Please design the body of a robot-arm joint, 9,000 a year. Datum: joint axis z, positive toward the cap; the side outlet points along +x at z = 0.

From the lower end, z = −58.3, it takes a 113 mm sliding ring 7 deep, a 110 mm gear and bearing plate clamped against z = −26 by twelve M4 × 35 on a 102 circle, the first 15° from x, the plate's 92 mm pilot, an 85 mm stator up to z = 8, and a 37 × 7 bearing from z = 9.5 with a wave spring behind it, 0.6 mm high when fitted. The stator's leads come out of a nose 8.9 mm wide on its upper end, at −12° from x.

At x = 70.5 the next link brings a 112 × 5 spigot, ten M4 × 16 screws on a 100 circle and a hole or groove for a 3 mm pin, which stands in your part. The pin is at the foot of that circle, z = −50, and the screws follow from it in steps of 30°, with none at the top. An M3 grease screw goes down through your rim into the spigot at x = 68. Wires pass from the outlet to the cap.

Electronics stand at z = 25 on four M3 studs at radius 50, 45° off the x axis, each centred by a 3.155 mm shank. A 4 mm brake pin slides at radius 48, 152° from x, its head seated at z = 19.5. A spring under it, 9 mm long when fitted, lifts it into a star 92.4 mm across that turns at z = 22.6. The 117 mm cap seal's plane crosses the axis at z = 41, rising 17.5° toward x.

Torque: 150 N m, 240 in a crash. IP54.

Two crossing barrels, 117 and 116 mm across, hold everything on the two given axes. At 9,000 a year I die-cast them in A380, with 1° draft and 0.5 mm left on the machined seats.

The bores step down from the lower end: 113.2, 110, 92, 85 and 37 mm. One boring setup can thus cut them all true to each other. The outer wall is 3 mm near the top and thickens downward with the draft; at the sliding ring it is 1.9.

The slanted rim reaches z = 59.4 at the outlet, just over the outlet's top at 58, and drops to 22.6 opposite, which opens the electronics to the side.

Ribs tie the outlet's screw bosses to a keyhole-shaped wire window. The outlet's M4 threads are 10.3 mm deep, which gives the screws 9.1 mm of grip in the soft casting, or 6.7 where a tube's thicker flange is bolted on. At 4 kN each, with friction of 0.15, ten screws hold 300 N m. A fence inside keeps the outlet's wires off the brake. The slot for the motor's leads cuts through it at −12°. There the notches for leads and outlet in the electronics' lowest plate run together, with an edge at x = 47, which lets a lead come within 1.2 mm of the star, and nearer when drawn tight. So the leads must be bonded into the slot with silicone, below z = 19.5, and rise from there outside the fence.

The model, in build123d:

```python
"""Large housing."""

from functools import cache
from math import cos, hypot, radians, sin, tan
from build123d import *

MODULE_SIZES = dict(  # (large, small)
    body_d=(117, 76),
    port_d=(116, 75),
    port=(70.5, 46),  # seam of the side port
    seam=(-65.35, -47),  # seam of the output
    mouth=(-58.3, -39.6),  # the housing's end at the output; with the slide ring pushed against it, a spanner 4 thick reaches the screws
    blend=(6, 5),
    rim=(41, 25),  # the slanted rim, where it crosses the axis
    slant=(17.5, 20),
    top=(70, 56),
    crown=(2.5, 1.2),
    cap_edge=(7, 8),
    cap_wall=(2.2, 1.8),
    wall=(3, 2.4),
    # keyhole coupling
    lip=(1.1, 1.7),
    spigot_d=(112, 72),
    spigot=(5, 4.5),
    coupling_pcd=(100, 63),
    screw=(4, 3),
    coupling_screw=(16, 12),
    washer=(0.8, 0.5),
    keyhole_d=(8.5, 6.7),
    twist=(7, 9),
    window_d=(26, 18),
    window_w=(19, 13),
    window_top=(42, 26),
    slide_ring_d=(113, 72.4),
    flat_ring_bore=(112.1, 71.7),
    # hat-type strain wave gear, sizes 25 and 14
    gear_d=(110, 70),
    gear_pcd=(102, 64),
    gear_angles=(range(15, 360, 30), range(0, 360, 45)),
    gear_screw=(35, 25),
    gear_seat=(-28, -20),
    gear_face=(-50, -36.5),
    hat_brim=(3.3, 2.4),
    hat_bore=(88, 48),
    race_d=(91, 56),
    spline_d=(85, 50),
    spline_face=(-62, -43.5),
    spline_pcd=(77, 44),
    spline_screws=(16, 8),
    pilot_d=(68, 38),
    cam_d=(61.3, 34.8),
    cam_w=(11, 6.5),
    cam_pcd=(23.5, 15.2),
    cam_screw=(3, 2),
    sleeve=((31, 35), (19.6, 22)),  # the wave generator's: bore, seal track
    sleeve_seal_d=(42, 28),
    # frameless motor, its shaft and bearings (bore, outside, width)
    stator_d=(85, 50),
    stator_bore=(54, 30.6),
    stack=((-15, 8), (-7, 7)),
    winding=(7, 4.4),
    front_bearing=((30, 42, 7), (20, 27, 4)),
    retaining_ring=((43.5, 0.9, 0.8, 2.2), (27.95, 0.6, 0.53, 1.5)),  # groove and its width, the ring's thickness and wall
    rear_bearing=((25, 37, 7), (17, 26, 5)),
    seal_d=(37, 26),
    carrier_d=(92, 54),
    carrier=(4.5, 3.5),
    carrier_flange=(2, 1.5),
    shaft_bore=(17, 10.5),
    tail_d=(22, 14),
    axle_d=(15.875, 9.525),  # 5/8 and 3/8 inch tube
    axle_bore=(13.4, 7.4),
    axle_bearing=((15, 21, 4), (9, 14, 4.5)),
    grommet=((3.7, 7, 12), (2.1, 5, 7)),  # bore, square neck, height
    tie_drop=(4.5, 2.8),  # from the output's face to the tie on the wire bush
    deck=(19.5, 15.5),  # top of the motor's barrel
    # The brake star's clutch runs dry. At a friction of 0.3 to 0.35 it slips at 205 to 240 and 38 to 45 N m at the joint,
    # between the drives' peak and the gears' momentary limit of 284 and 54
    star_hub_d=(29, 21),
    star_arm=((10, 9.5, 0.4, 15), (6, 6, 0.15, 8)),  # radius and width of its root, bulge of its flanks, blend into the hub
    clutch_d=(35.6, 26.2),
    friction_washer=(0.76, 0.61),
    keyway=(1, 0.8),  # depth
    disc_spring=((22.4, 34.6, 0.5), (14.3, 25.7, 0.4)),  # bore, outside, thickness
    disc_springs=(2, 1),  # nested
    disc_spring_free=(1.2, 0.9),
    disc_spring_load=(118, 63),  # N each, fitted on the flat top of their curve, where the stack's tolerance hardly tells
    circlip=((21, 1.2, 2.8, 4.2), (13.4, 1, 2.1, 3.5)),  # DIN 471: groove, thickness, back, lugs
    # under the cap, with angles from the side port
    post_r=(50, 30.5),
    posts=((45, 135, 225, 315), (60, 180, 300)),
    ribs=((60, 75, 90, 105, 120, 195, 240, 255, 270, 285, 300), (90, 225, 270)),
    brake_r=(48, 28.5),
    brake_angle=(152, 112.5),
    lead_angle=(-12, 152),
    lead_w=(9.525, 6.35),
    board_d=(108, 68.8),
    board_w=(80, 80),
    hub_d=(34, 25),
    disc_d=(45, 36),
    disc_lines=(1280, 1000),  # both at the read head's pitch of 0.1
    magnet_hub_d=(22, 15),
    cover_keyhole=((14, 9.6), (9, 6.2)),  # diameter, and how far off the axis
    head_angle=(180, 240),
    reader_angle=(220, 30),
    cap_standoff=(12, 6),
    pad=((4, -30, 26, 16), (-20.8, 0.8, 9, 16)),  # x, y, length and width of the power stage
    sockets=({
        "axle power": (35, 12.5, 0), "axle bus": (42, 24, 90), "port power": (41, -21, 180), "port bus": (45, 15.5, 90),
        "motor": (33.5, 0, 90), "brake": (-47, 7, 90), "encoder": (-42, -7, 90), "reader": (-43.5, -17, 90), "wrist power": (33.5, 23.5, 180)}, {
        "axle power": (2.2, 25.6, -7), "axle bus": (3.8, -27, 8), "port power": (20.5, -14.5, 145), "port bus": (25, 11.5, 0),
        "motor": (-18, 13.8, 52), "brake": (-29, 7.5, 75), "encoder": (-25.5, -16, 122), "reader": (19.5, 17.8, 0)}),
    rated=(108, 11),
    peak=(150, 28),
)
PITCH = {2: 0.4, 3: 0.5, 4: 0.7, 5: 0.8, 6: 1.0, 8: 1.25, 12: 1.5}
TIGHT = 0.02  # interference of a press fit
STOCK = 0.5  # left on a casting for machining
DRAFT = 1
LEAD_IN = 0.4
RIM_GAP = 0.1  # keeps a socket's rim off the flange's lip
COUPLING_ANGLES = [side * a for side in (1, -1) for a in (30, 60, 90, 120, 150)]
GREASE_HOLE = 3.2
GREASE_SPOT = 6
POST_D, POST_THREAD = 6, 10
POST_PILOT_D = 3.175
POST_PILOT = 2.5
PIN_D, PIN_L = 3, 6  # alignment and cross pins
PILOT = 1.5
WIRE_BUSH_WALL, WIRE_BUSH_L, WIRE_BUSH_SEAT = 2, 2, 0.8
TIE_W = 2.5
TIE_BARB = 0.8
WAVE_GAP = 0.6  # room for the fitted wave spring behind the rear bearing
DISH = 0.17  # what is left of a fitted disc spring's cone
STAR_T = 1.52
STAR_GAP = 0.6
FENCE = 30  # degrees each way from the side port
BRAKE_PIN_D, BRAKE_GUIDE, BRAKE_RIB, PLUNGER_D = 4, 14, 7, 2
PIN_HEAD_D, PIN_HEAD_T, BRAKE_STROKE = 9, 2.5, 3
SPRING_FITTED = 9
SINK_T, SPACER, BOARD_T, STANDOFF, COVER_T = 2.28, 3, 1.6, 13, 1.52
DISC_T = 0.6
MAGNET_T = 2.5
READER = (7, 14, 4.4)  # output encoder's head


class Size:
    """One column of the table, and the levels that follow from it."""

    def __init__(self, name, column):
        self.name = name
        vars(self).update({key: pair[column] for key, pair in MODULE_SIZES.items()})
        self.r = self.body_d / 2
        self.port_face = self.port - self.spigot
        self.head_face = self.seam + self.lip
        self.gap = self.mouth - self.head_face
        self.coupling_thread = self.coupling_screw - self.washer - self.lip - self.spigot + 1.2
        self.plate_seat = self.gear_seat + self.carrier_flange
        self.gear_thread = self.gear_screw - (self.plate_seat - self.gear_face) + 1.2
        self.cam_z = self.spline_face + PILOT + 1
        self.nose = self.cam_z + self.cam_w - 1
        self.front_z = self.gear_seat + 0.5
        self.rear_z = self.stack[1] + 1.5
        self.rear_top = self.rear_z + self.rear_bearing[2]
        self.front_top = self.front_z + self.front_bearing[2]
        self.ring_groove = (self.retaining_ring[0], self.front_top - 0.05, self.front_top - 0.05 + self.retaining_ring[1])  # diameter, from, to
        self.pilot_top = self.spline_face + PILOT
        self.axle_z = self.seam - self.spigot + 1.4
        self.star_z = self.deck + PIN_HEAD_T + STAR_GAP
        self.star_r = self.brake_r - PLUNGER_D / 2 - 0.8
        self.shoulder = self.star_z - self.friction_washer
        self.spring_z = self.star_z + STAR_T + self.friction_washer
        self.clip_z = self.spring_z + self.disc_springs * self.disc_spring[2] + DISH
        self.clip_groove = (self.circlip[0], self.clip_z - 0.1, self.clip_z + self.circlip[1])  # diameter, from, to
        self.sink_z = self.deck + PIN_HEAD_T + BRAKE_STROKE
        self.sink_top = self.sink_z + SINK_T
        self.lead_slot = (self.stator_d / 2 + 1, 5, self.stack[1] - 0.5)  # radius of its middle, length, floor
        self.lead_nose = self.stator_d / 2 - 0.4
        self.board_z = self.sink_top + SPACER
        self.board_top = self.board_z + BOARD_T
        self.disc_z = self.sink_top + 10
        self.disc_top = self.disc_z + DISC_T
        self.axle_bearing_z = self.disc_top - self.axle_bearing[2]
        self.shaft_end = self.axle_bearing_z - 1
        self.set_screw_z = self.shaft_end - 2.1
        self.keyway_floor = self.tail_d / 2 - self.keyway
        self.disc_pcd = self.hub_d - 4.5
        self.disc_bore = self.axle_bearing[1] + 2
        self.head_r = self.disc_d / 2 + 5
        self.cover_z = self.board_top + STANDOFF
        self.magnet_screw_z = self.disc_top + 1.8
        self.magnet_z = self.disc_top + 3
        self.magnet_d = self.tail_d + 6
        self.reader_r = self.magnet_d / 2 + 0.5 + READER[0] / 2
        self.axle_top = self.magnet_z + MAGNET_T
        self.cap_floor = self.cover_z + COVER_T + self.cap_standoff
        self.wire_r = self.board_d / 2 - 3
        self.grip_z = self.cover_z + self.grommet[2] - TIE_BARB - TIE_W / 2
        self.barb_z = WIRE_BUSH_L - WIRE_BUSH_SEAT - self.tie_drop - TIE_W / 2 - 0.2
        self.lug_faces = (self.axle_bore / 2 + 0.1, self.axle_bore / 2 + WIRE_BUSH_WALL - 0.25)  # from the axis
        self.rim_plane = Plane(origin=(0, 0, self.rim), x_dir=(cos(radians(self.slant)), 0, sin(radians(self.slant))),
                               z_dir=(-sin(radians(self.slant)), 0, cos(radians(self.slant))))
        self.port_plane = Plane(origin=(self.port, 0, 0), x_dir=(0, 0, 1), z_dir=(1, 0, 0))
        # machined bores from the output end (diameter, up to z): slide ring, gear, the bearing plate's pilot, stator, rear bearing
        self.bores = [(self.slide_ring_d + 0.2, self.mouth + 7.2), (self.gear_d, self.plate_seat),
                      (self.carrier_d, self.gear_seat + self.carrier + 0.3), (self.stator_d, self.stack[1]),
                      (self.rear_bearing[1], self.rear_top + WAVE_GAP)]
        self.bore_mouths = [self.mouth, *[z for _, z in self.bores[:3]], self.rear_z - 0.5]


LARGE = Size("Large", 0)
UP, DOWN = (Align.CENTER, Align.CENTER, Align.MIN), (Align.CENTER, Align.CENTER, Align.MAX)
FLIP = Rot(180, 0, 0)
OUTWARD = Rot(0, 90, 0)  # turns z to +x


def polar(r, angle):
    return r * cos(radians(angle)), r * sin(radians(angle))


def circle_of(pcd, angles, z=0):
    return [Rot(0, 0, a) * Pos(pcd / 2, 0, z) for a in angles]


def drafted(height):
    return height * tan(radians(DRAFT))


def section(outside, inside=(), rounds=0):
    """Half section about z, from the outside and the bore as (diameter, z), both with z rising."""
    back = list(inside)[::-1] or [(0, outside[-1][1]), (0, outside[0][1])]
    with BuildSketch(Plane.XZ) as half:
        Polygon(*[(d / 2, z) for d, z in [*outside, *back]], align=None)
        if rounds:
            fillet(half.vertices().filter_by(lambda v: v.X > 0), rounds)
    return half.sketch


def turned(outside, inside=()):
    with BuildPart() as piece:
        revolve(section(outside, inside), Axis.Z)
    return piece.part


def lead_in(d, z, way, c=LEAD_IN):
    """A chamfered edge in a profile: way 1 starts a diameter at z, -1 ends it; c is negative in a bore."""
    return [(d - 2 * c, z), (d, z + way * abs(c))][::way]


def hole(d, depth):
    Cylinder(d / 2, depth, align=DOWN, mode=Mode.SUBTRACT)


def spot_face(d):
    Cylinder(d / 2, 3, align=UP, mode=Mode.SUBTRACT)


def stepped_hole(d, depth, drill, drilled):
    add(turned([(drill, -drilled), (drill, -depth), (d, -depth), (d, 0)]), mode=Mode.SUBTRACT)


def drill_depth(d, thread):
    return thread + 1.6 * PITCH[d]


def tap_drill(d):
    return {8: 6.8}.get(d, round(d - PITCH[d], 2))


def tapped(d, thread):
    stepped_hole(d, thread, tap_drill(d), drill_depth(d, thread))


def reamed(d, depth):
    stepped_hole(d, depth, round(d - 0.2, 1), depth + 0.7)


def coupling_socket(s, seam):
    """The half of a coupling that holds the screws, under the plane seam: recess, threads and pin hole."""
    at = seam.location
    add(at * turned([(s.spigot_d, -s.spigot), *lead_in(s.spigot_d, -RIM_GAP, -1, -0.3)]), mode=Mode.SUBTRACT)
    with Locations([at * p for p in circle_of(s.coupling_pcd, COUPLING_ANGLES, -s.spigot)]):
        tapped(s.screw, s.coupling_thread)
    with Locations(at * Pos(-s.coupling_pcd / 2, 0, -s.spigot)):
        reamed(PIN_D - TIGHT, PIN_L / 2)


def grease_hole(s, seam):
    with Locations(seam.location * grease_place(s)):
        hole(GREASE_HOLE, 3)
        spot_face(GREASE_SPOT)


def grease_place(s):
    return Pos(s.port_d / 2 - 0.2, 0, -s.spigot / 2) * OUTWARD


def barrels(s):
    Cylinder(s.r, 3 * s.top, rotation=(0, 0, 180))
    with Locations(OUTWARD):
        Cylinder(s.port_d / 2, s.port + 20, align=UP)


def over_the_rim(s, r):
    """All above the slanted rim, but for the middle, where barrel and posts stand up into the cap."""
    with BuildPart() as room:
        Cylinder(r, 2 * s.top, align=UP)
        split(bisect_by=s.rim_plane, keep=Keep.TOP)
        middle = s.r - s.wall - 1
        Cone(middle + drafted(s.sink_top), middle, s.sink_top, align=UP, mode=Mode.SUBTRACT)
    return room.part


def blend_and_trim(s, tee, stock):
    """Blends the two barrels, and cuts them off at the slanted rim, the side port and the mouth."""
    on_both = lambda p: abs(hypot(p.X, p.Y) - s.r) + abs(hypot(p.Y, p.Z) - s.port_d / 2) < 0.01
    fillet(tee.edges().filter_by(GeomType.BSPLINE).filter_by(lambda e: on_both(e.start_point())), s.blend)
    add(over_the_rim(s, s.r + 5), mode=Mode.SUBTRACT)
    with Locations(s.port_plane.offset(stock - RIM_GAP).location * FLIP, Pos(0, 0, s.mouth - stock)):
        hole(s.body_d + 10, s.top)


@cache
def gear_core(s):
    """The cast room for gear and motor."""
    rows, z = [], s.mouth - STOCK
    for d, top in s.bores[:-1]:
        rows += [(d - 0.6, z), (d - 0.6 - 2 * drafted(top - STOCK - z), top - STOCK)]
        z = top - STOCK
    ceiling, (seat, shoulder) = s.stack[1] + s.winding + 1, s.bores[-1]
    rows += [(s.stator_d - 2.4, z), (s.stator_d - 3, ceiling), (seat + 5.6, ceiling), (seat + 5, s.rear_z - 0.5),
             (seat - 0.6, s.rear_z - 0.5), (seat - 1.2, shoulder - STOCK), (seat - 4, shoulder - STOCK), (seat - 4.3, s.deck)]
    return turned(rows)


@cache
def cap_core(s):
    """The cast room under the cap and round the motor's barrel, with its ribs, posts and bosses; the posts and the brake pin's seat have stock on top."""
    floor, barrel, high = s.gear_seat + s.carrier + 3, s.stator_d + 2 * s.wall, s.top + 5
    bore = lambda z: s.body_d - 2 * s.wall - 2 * drafted(s.r - z)
    foot = Plane.XY.offset(floor - 1)
    webs = [(s.ribs, 1.6, s.deck - 4), (s.posts, 4, s.deck), ([s.brake_angle], BRAKE_RIB, s.deck),
            (s.gear_angles, 2 * s.screw, s.plate_seat + s.gear_thread + 3.5)]
    with BuildPart() as core:
        revolve(section([(barrel, s.deck), (barrel + 2 * drafted(s.deck - floor), floor), (bore(floor), floor), (bore(high), high)], rounds=1), Axis.Z)
        for angles, width, top in webs:
            with BuildSketch(foot):
                with Locations(circle_of(barrel - 6, angles)):
                    Rectangle(20, width + 2 * drafted(top - floor), align=(Align.MIN, Align.CENTER))
            extrude(amount=top - floor + 1, taper=DRAFT, mode=Mode.SUBTRACT)
        width = POST_D + 0.2 + 2 * drafted(s.sink_z - floor)
        with BuildSketch(foot):
            with Locations(circle_of(2 * s.post_r + 10, s.posts)):
                SlotCenterToCenter(10, width)
        extrude(amount=s.sink_z - STOCK - floor + 1, taper=DRAFT, mode=Mode.SUBTRACT)
        with Locations(circle_of(2 * s.post_r, s.posts, s.sink_z + STOCK)):
            hole(POST_D, 3 * STOCK)
        with Locations(circle_of(2 * s.brake_r, [s.brake_angle], s.deck + STOCK)):
            hole(BRAKE_RIB - 0.2, 2 * STOCK)
        if s is LARGE:  # the side ribs run on up the wall beside the board
            for a in [a for a in s.ribs if abs(sin(radians(a))) > 0.8]:
                with BuildSketch(Plane.XY.offset(s.deck - 5)):
                    with Locations(circle_of(s.body_d - 16, [a])):
                        Rectangle(8, 1.6, align=(Align.MIN, Align.CENTER))
                extrude(amount=15, taper=DRAFT, mode=Mode.SUBTRACT)
        height = s.sink_z - floor + 0.8
        with BuildSketch(foot):  # a fence between the brake star and the wires from the side port
            Circle(s.star_r + 2.4 + drafted(height))
            Circle(barrel / 2 - 2, mode=Mode.SUBTRACT)
            Polygon((0, 0), polar(s.body_d, -FENCE), polar(s.body_d, FENCE), align=None, mode=Mode.INTERSECT)
        extrude(amount=height, taper=DRAFT, mode=Mode.SUBTRACT)
        with Locations((0, 0, s.deck)):
            Cone(s.star_r + 0.7, s.star_r + 0.7 + drafted(10), 10, align=UP)
    return core.part


def window_outline(s, grow):
    with BuildSketch() as keyhole:
        Circle(s.window_d / 2 + grow)
        with Locations((s.window_top / 2, 0)):
            RectangleRounded(s.window_top + 2 * grow, s.window_w + 2 * grow, 3 + grow)
    return keyhole.sketch


@cache
def port_core(s):
    """The cast pockets between the side port's ribs, and the keyhole window for the wires; z runs out of the port."""
    floor, face = 0.45 * s.r, s.port_face + STOCK
    r, depth, foot = s.spigot_d / 2 - 0.9, face - floor, Plane.XY.offset(floor)
    with BuildPart() as window:
        extrude(window_outline(s, 0), face - s.r + s.wall + 3.5, taper=2 * DRAFT)
    with BuildPart() as core:
        with Locations(foot):
            Cone(r - drafted(depth), r, depth, align=UP)
        Cylinder(s.r, 3 * s.top, rotation=(0, 90, 0), mode=Mode.SUBTRACT)
        with BuildSketch(foot):
            with Locations(circle_of(s.coupling_pcd + 6, [*COUPLING_ANGLES, 180])):
                SlotCenterToCenter(6, 2 * s.screw + 2 * drafted(depth))
        extrude(amount=depth, taper=DRAFT, mode=Mode.SUBTRACT)
        with BuildSketch(foot):
            with PolarLocations(s.window_d / 2, 12):
                Rectangle(r, 1.6 + 2 * drafted(depth), align=(Align.MIN, Align.CENTER))
        extrude(amount=depth - 1.5, taper=DRAFT, mode=Mode.SUBTRACT)
        extrude(foot * window_outline(s, 2.4), depth - 1, taper=DRAFT, mode=Mode.SUBTRACT)
        add(Pos(0, 0, face) * FLIP * window.part)
        with Locations((0, 0, face)):
            Cone(s.spigot_d / 2 - 0.6, s.spigot_d / 2 - 0.3, s.spigot - RIM_GAP, align=UP)
    return s.port_plane.offset(-s.port) * core.part


@cache
def make_housing(s):
    with BuildPart() as housing:
        barrels(s)
        add(gear_core(s), mode=Mode.SUBTRACT)
        for (d, top), mouth in zip(s.bores, s.bore_mouths):
            revolve(section([(d + 2 * LEAD_IN, mouth - 1), *lead_in(d, mouth, 1, -LEAD_IN), (d, top)]), Axis.Z, mode=Mode.SUBTRACT)
        add(cap_core(s), mode=Mode.SUBTRACT)
        with Locations([p * FLIP for p in circle_of(s.gear_pcd, s.gear_angles, s.plate_seat)]):
            tapped(s.screw, s.gear_thread)
        with Locations(circle_of(2 * s.post_r, s.posts, s.sink_z)):
            spot_face(POST_D + 1)
            tapped(3, POST_THREAD)
            hole(POST_PILOT_D, POST_PILOT)
        with Locations(circle_of(2 * s.brake_r, [s.brake_angle], s.deck)):
            spot_face(PIN_HEAD_D + 1)
            hole(BRAKE_PIN_D, BRAKE_GUIDE + 1)
            hole(BRAKE_PIN_D - 0.2, BRAKE_GUIDE + SPRING_FITTED)
        r, length, floor = s.lead_slot
        with BuildSketch(Plane.XY.offset(floor)):  # the motor leads' way out of the barrel
            with Locations(circle_of(2 * r, [s.lead_angle])):
                SlotCenterToCenter(length, s.lead_w)
        extrude(amount=s.sink_z - floor, mode=Mode.SUBTRACT)
        coupling_socket(s, s.port_plane)
        add(port_core(s), mode=Mode.SUBTRACT)
        blend_and_trim(s, housing, 0)
        grease_hole(s, s.port_plane)
    return housing.part


result = make_housing(LARGE)
```
